- Plate that locks a roof curb's level upper sleeve to its base, on one long side. Fitted on site with 6.3 mm self-drilling screws, without packers.
- Datum: the sleeve's outer face, mid-length, and the roof, which rises 1:12 to the right seen from outside. Heights are plumb.
- The base's upright face lies 3 mm behind the datum face.
- Screw columns: 411 and 30 mm downhill, 351 mm uphill. The base is notched behind the upper screws, and the sleeve's lower edge is notched at the uphill column.
- Screws at 121 and 146 mm pull on the base only; those at 222 and 248 mm on the sleeve only. Each group carries 3.9 kN.
- The sleeve's corners are 1127.2 mm apart, with similar plates round them. On a flat roof the plate turns 4.8° against the sleeve and must still stay behind the corners.
- Outdoors, under roofing; 500 a year.

Twelve round holes and a slanted outline suit the turret punch, which can also draw the collars. The six upper holes are 7 mm. At that size, a collar would take 55 of the 58 mm³ of metal in its hole. That would leave a 1.6 mm pilot hole to be opened over four times, and punched mild steel splits at little more than twice. So the six lower holes are 9 mm and their collars 10.5 mm outside: each takes 69 of 95 mm³, which allows a 4.7 mm pilot hole, opened 1.9 times; the screws' 12.7 mm washers still cover them. Even then, 3 mm of height from 1.5 mm sheet needs a trial. The plate is 1.5 mm galvanised steel, and each screw bears with 3900/6/(6.3 x 1.5) = 69 MPa. The 9 mm holes leave 1.35 mm round a centred screw, so the plate can slip that far on the base before the lower screws bear.

The six lower holes have collars 3 mm high, pointing inwards. They bridge the gap to the base, so each screw pulls metal on metal.

The plate climbs at 1:12 with the roof. It is 177.8 mm high, which leaves 25.4 mm from the outer rows to the long edges.

It stops 4 mm short of each corner. The downhill end is plumb. The uphill end is cut square to the slope, which brings its top corner back by 14.7 mm; cut plumb, that corner would swing past the sleeve on a flat roof.

The part in FreeCAD (millimetres):

```python
"""Side stiffener front."""

import FreeCAD as App
import Part
from FreeCAD import Vector

INCH = 25.4
LENGTH = 44.0625 * INCH
SHEET = 1.5
WALL = 2
RAIL_PLAY = 0.5  # between the top of the sleeve's wall and the rail that caps it, on either side
WALL_SET = SHEET + RAIL_PLAY + WALL  # rail's inner face to the wall's outer face
OUT_L = LENGTH + 2 * WALL_SET
SLOPE = 1 / 12
PLAY = 1  # between the upper sleeve and the plumb part of each base wall
STIFFENER_H, SPLICE_HOLE = 7 * INCH, 7
STIFFENER_GAP = 4  # from each corner: the plates follow the roof, and so turn against the upper sleeve
SIDE_ROWS = INCH, 2 * INCH  # from either long edge
COLUMN_PITCH, FIRST_SPLICE = 15 * INCH, 6 * INCH  # the first splice lies 6 in at most from the downhill corner
SIDE_COLUMNS = [FIRST_SPLICE - OUT_L / 2 + n * COLUMN_PITCH for n in range(3)]
COLLAR_HOLE = 9  # in the bottom rows: leaves a 4.7 pilot hole to draw the collar from, and the screw's washer still covers it
COLLAR_D, COLLAR_H = COLLAR_HOLE + SHEET, WALL + PLAY  # drawn from the holes of the bottom rows: each screw pulls its collar tight on the base


def splice(columns, rows, slope=0):
    """A stiffener's top and bottom holes, from the middle of its lower edge."""
    return [[(x, z + x * slope) for x in columns for z in heights] for heights in ([STIFFENER_H - z for z in rows], rows)]


FRONT_SPLICE = splice(SIDE_COLUMNS, SIDE_ROWS, SLOPE)


def stiffener(length, top_holes, bottom_holes, slope=0):
    """Seen from outside. The origin is the middle of the lower edge, on the sleeve's face and 95.25 mm above the roof; the collars point into the curb, along -z."""
    x, rise = length / 2, length / 2 * slope
    top = x - STIFFENER_H * slope / (1 + slope ** 2)  # the uphill end is cut square, to stay behind the corner on a flat roof
    corners = [
        Vector(-x, -rise, 0),
        Vector(x, rise, 0),
        Vector(top, top * slope + STIFFENER_H, 0),
        Vector(-x, STIFFENER_H - rise, 0),
    ]
    plate = Part.Face(Part.makePolygon(corners + corners[:1])).extrude(Vector(0, 0, SHEET))
    collars = [Part.makeCylinder(COLLAR_D / 2, COLLAR_H, Vector(px, py, -COLLAR_H)) for px, py in bottom_holes]
    holes = [
        Part.makeCylinder(diameter / 2, COLLAR_H + SHEET + 2, Vector(px, py, -COLLAR_H - 1))
        for diameter, points in ((SPLICE_HOLE, top_holes), (COLLAR_HOLE, bottom_holes))
        for px, py in points
    ]
    return plate.multiFuse(collars).cut(holes).removeSplitter()


result = stiffener(OUT_L - 2 * STIFFENER_GAP, *FRONT_SPLICE, SLOPE)
Part.show(result)
```
